The lid shuts the box that keeps a pool cleaner's battery and electronics dry at 2.5 m, where 0.25 bar presses from outside. From the middle of the box's mouth, the opening is 228 x 76 mm with 8 mm corners, in a flat flange of 256 x 108 mm that holds a 3 mm sealing cord in a groove. The flange has holes for 3.5 mm thread-forming screws at x ±20, ±60 and ±100, y ±49, and at x ±124, y ±27. Six sealed M12 fittings with nuts inside must pass at (±100, ±21) and (±77, -2). A foam block with two 4.4 mm holes at (±20, 4) is to sit 3 mm above the lid and stay put. The surroundings are chlorinated water, and 50,000 lids are needed a year.

A lid that creeps or warps opens the seal, so it is PBT with 30% glass, injection moulded flat.

The rim is 4.4 mm thick where it bridges the cord from screw to screw. Over the mouth it is thinned to 3 mm from below, which also suits the M12 fittings. Across the 76 mm span a strip 1 mm wide sees 0.025 x 76²/8 = 18 N mm, or 12 MPa. Three ribs, 3 mm high, stiffen it further, and the foam block rests on them.

A lip, 2 mm deep, enters the mouth with about 0.2 mm of play and centres the lid before the screws go in. The sealing face itself stays plain, since the groove is in the box. The fittings' holes are 12.3 mm. Two tapered pegs, 5.6 mm at the foot and 22 mm high, wedge into the foam's holes and hold it without further parts.

CAD program (build123d, mm):

```python
"""Box lid. The middle of the box's mouth lies at (0, -107, 122), and Z points up, out of the box."""

import math
from build123d import *

DRAFT = math.tan(math.radians(1))
SIDES = (1, -1)
CLEAR = {2.9: 3.2, 3.5: 3.9, 4.2: 4.6}
AXLE_Y = 158
MODULE = 1.5
RING_TEETH = 51
PINION_TEETH = 17
MESH = MODULE * (RING_TEETH + PINION_TEETH) / 2
MOTOR_Y = -AXLE_Y + MESH
GLAND_D = 12
BOX_X = 113
BOX_HALF_Y = 37
BOX_TOP = 122
BOX_RIM = 15
BOX_LID_T = 4.4
BOX_SCREWS = [(x, MOTOR_Y + s * 49) for x in range(-100, 101, 40) for s in SIDES] + [(s * 124, MOTOR_Y + t * 27) for s in SIDES for t in SIDES]
PUMP_PORT, CHARGE_PORT, PANEL_PORT, VALVE_PORT = (100, MOTOR_Y + 21), (-100, MOTOR_Y + 21), (-77, MOTOR_Y - 2), (77, MOTOR_Y - 2)
SENSOR_PORTS = [(s * 100, MOTOR_Y - 21) for s in SIDES]
BOX_PORTS = [*SENSOR_PORTS, PUMP_PORT, CHARGE_PORT, PANEL_PORT, VALVE_PORT]
BUOY_PEGS = [(s * 20, -103) for s in SIDES]


def outline(points, radius=0):
    """A closed outline in the XY plane, its corners rounded."""
    wire = Wire.make_polygon([Vector(p) for p in points])
    return Face(wire).fillet_2d(radius, wire.vertices()).outer_wire() if radius else wire


def oblong(x0, x1, y0, y1, radius=0):
    return outline([(x0, y0), (x1, y0), (x1, y1), (x0, y1)], radius)


def prism(wire, z0, z1, on=Plane.XY):
    return Solid.extrude(Face(on * (Pos(0, 0, z0) * wire)), on.z_dir * (z1 - z0))


def blend(*levels, on=Plane.XY):
    """A ruled loft through (height, outline) pairs."""
    return Solid.make_loft([on * (Pos(0, 0, z) * wire) for z, wire in levels], ruled=True)


def pad(x0, x1, y0, y1, z0, z1, radius=0, draft=DRAFT, on=Plane.XY):
    """A block that has its sizes at z0 and narrows toward z1; a negative draft widens it."""
    (x0, x1), (y0, y1), d = sorted((x0, x1)), sorted((y0, y1)), draft * abs(z1 - z0)
    return blend((z0, oblong(x0, x1, y0, y1, radius)), (z1, oblong(x0 + d, x1 - d, y0 + d, y1 - d, radius and max(radius - d, 0.3))), on=on)


def peg(x, y, d, z0, z1, draft=0.0, on=Plane.XY):
    """A round boss or hole of diameter d at z0, which narrows toward z1."""
    base = Plane(origin=on.from_local_coords((x, y, z0)), x_dir=on.x_dir, z_dir=on.z_dir * math.copysign(1, z1 - z0))
    high = abs(z1 - z0)
    return Solid.make_cone(d / 2, d / 2 - draft * high, high, base) if draft else Solid.make_cylinder(d / 2, high, base)


def box_plan(out):
    return oblong(-BOX_X - out, BOX_X + out, MOTOR_Y - BOX_HALF_Y - out, MOTOR_Y + BOX_HALF_Y + out, 7 + out)


def box_rim():
    return oblong(-BOX_X - BOX_RIM, BOX_X + BOX_RIM, MOTOR_Y - BOX_HALF_Y - BOX_RIM - 2, MOTOR_Y + BOX_HALF_Y + BOX_RIM + 2, 14)


top = BOX_TOP + BOX_LID_T
with BuildPart() as lid:
    add(prism(box_rim(), BOX_TOP, top))
    add(blend((BOX_TOP - 2, box_plan(0.2)), (BOX_TOP - 1, box_plan(0.85)), (BOX_TOP, box_plan(0.9))))  # pilot
    add(blend((BOX_TOP - 2, box_plan(-1)), (top - 3, box_plan(-1.1))), mode=Mode.SUBTRACT)
    add([pad(x - 1.2, x + 1.2, MOTOR_Y - BOX_HALF_Y - 8, MOTOR_Y + BOX_HALF_Y + 8, top, top + 3) for x in (-40, 0, 40)])
    add([peg(x, y, 5.6, top, top + 22, DRAFT) for x, y in BUOY_PEGS])
    add([peg(x, y, CLEAR[3.5], BOX_TOP, top) for x, y in BOX_SCREWS] + [peg(x, y, GLAND_D + 0.3, BOX_TOP, top) for x, y in BOX_PORTS], mode=Mode.SUBTRACT)

result = lid.part
```
